Four of these bearing shoes ride on the moving tube of each table column, two on each narrow side: 4,000 a year.

Datum: the tube's narrow face, at the centre of an 8 mm hole in it.

- Moving tube: steel, 60 x 30 mm, wall 1.5, corner radius 3.
- Fixed tube round it: bore 73.8 x 35.7 mm, corner radius 1.3, so 6.9 mm is free outside the narrow face and 2.85 at each wide side. Allow for the tolerance of welded tube.
- A gas spring inside the moving tube comes within 6 mm of the narrow face.
- The upper shoes are also the end stop: their top edge meets a fixed guide 20 mm above the hole's centre. The tube's lower end is 25 mm below the lowest hole.

One shoe may press outward with 300 N. At the end stop a user may pull with 250 N, in the worst case on one shoe. It runs dry and should be fitted without tools.

Nothing needs to fasten this shoe, because the fixed tube traps it. A peg reaches 4 mm in from the tube's face, and the shoe can back off by 1.1 mm at most, so it cannot fall out. The peg also stays 2 mm short of the gas spring.

I mould it in acetal, which slides on steel without grease. The shoe is 40 mm tall and symmetrical about the peg, so it fits at either end and on either side. Two legs reach 12 mm along the tube's wide sides and keep it square. The width of 34.9 mm leaves 0.4 mm a side for the bore's tolerance.

The back wall is 2.4 mm thick and stands on two 1.5 mm ribs, which avoids a thick block that would sink. They carry 300 / (2 x 1.5 x 40) = 2.5 MPa. The peg is hollow for the same reason; at the end stop it shears at 250 / 35 = 7 MPa. Bending is harder on it: with the shoe backed off by 1.1 mm, the tube's wall pulls 5.8 mm from the back wall, which gives 250 x 5.8 / 43.4 = 33 MPa. That is about half of acetal's yield strength of some 65 MPa, so the peg holds. Everything draws one way, with 0.5 degrees of draft on legs and ribs.

CAD program (CadQuery, mm):

```python
"""Slider. A shoe astride the inner column's narrow face, which is z = 0; x runs along the column."""

import cadquery as cq

TUBE = 38.1
COLUMN_W, COLUMN_WALL = 76.2, 1.2  # 3 x 1 1/2 inch; 18 gauge wall, its seam down the middle of a wide side, clear of the shoe's legs
INNER_W = 60
INNER_D = 30
GUIDE_WALL, RIB_T, RIB_PITCH, ROOT_R, DRAFT = 2.4, 1.5, 18, 0.6, 0.5
SLIDER_H = 40
SLIDER_LEG = 12
SIDE_PLAY, BACK_PLAY, LEG_PLAY = 0.4, 0.55, 0.2  # a side; the table top overhangs to one side, which takes up the play at the shoes' backs
PEG_HOLE_D, PEG_PLAY, PEG_L, PEG_CORE_D = 8, 0.2, 4, 4
BORE_W, BORE_D = COLUMN_W - 2 * COLUMN_WALL, TUBE - 2 * COLUMN_WALL
SLIDER_BACK = (BORE_W - INNER_W) / 2 - BACK_PLAY

width, gap, root = BORE_D - 2 * SIDE_PLAY, INNER_D + 2 * LEG_PLAY, SLIDER_BACK - GUIDE_WALL
under_back = cq.Plane(origin=(0, 0, root), xDir=(1, 0, 0), normal=(0, 0, -1))  # faces down, towards the column

back = (
    cq.Workplane(under_back)
    .rect(SLIDER_H, width)
    .extrude(-GUIDE_WALL)
    .faces(">Z")
    .edges()
    .fillet(1.2)
)
legs = (
    cq.Workplane(under_back)
    .rarray(SLIDER_H, (width + gap) / 2, 1, 2)
    .rect(SLIDER_H, (width - gap) / 2)
    .extrude(root + SLIDER_LEG, taper=DRAFT)
)
ribs = (
    cq.Workplane(under_back)
    .rarray(SLIDER_H, RIB_PITCH, 1, 2)
    .rect(SLIDER_H, RIB_T)
    .extrude(root, taper=DRAFT)
)
peg = (
    cq.Workplane(under_back)
    .circle((PEG_HOLE_D - PEG_PLAY) / 2)
    .circle(PEG_CORE_D / 2)
    .extrude(root + PEG_L)
)

roots = cq.selectors.BoxSelector(
    (-SLIDER_H / 4, -gap / 2 - 0.01, root - 0.01),
    (SLIDER_H / 4, gap / 2 + 0.01, root + 0.01),
)
result = back.union(legs).union(ribs).union(peg).edges(roots).fillet(ROOT_R)
```
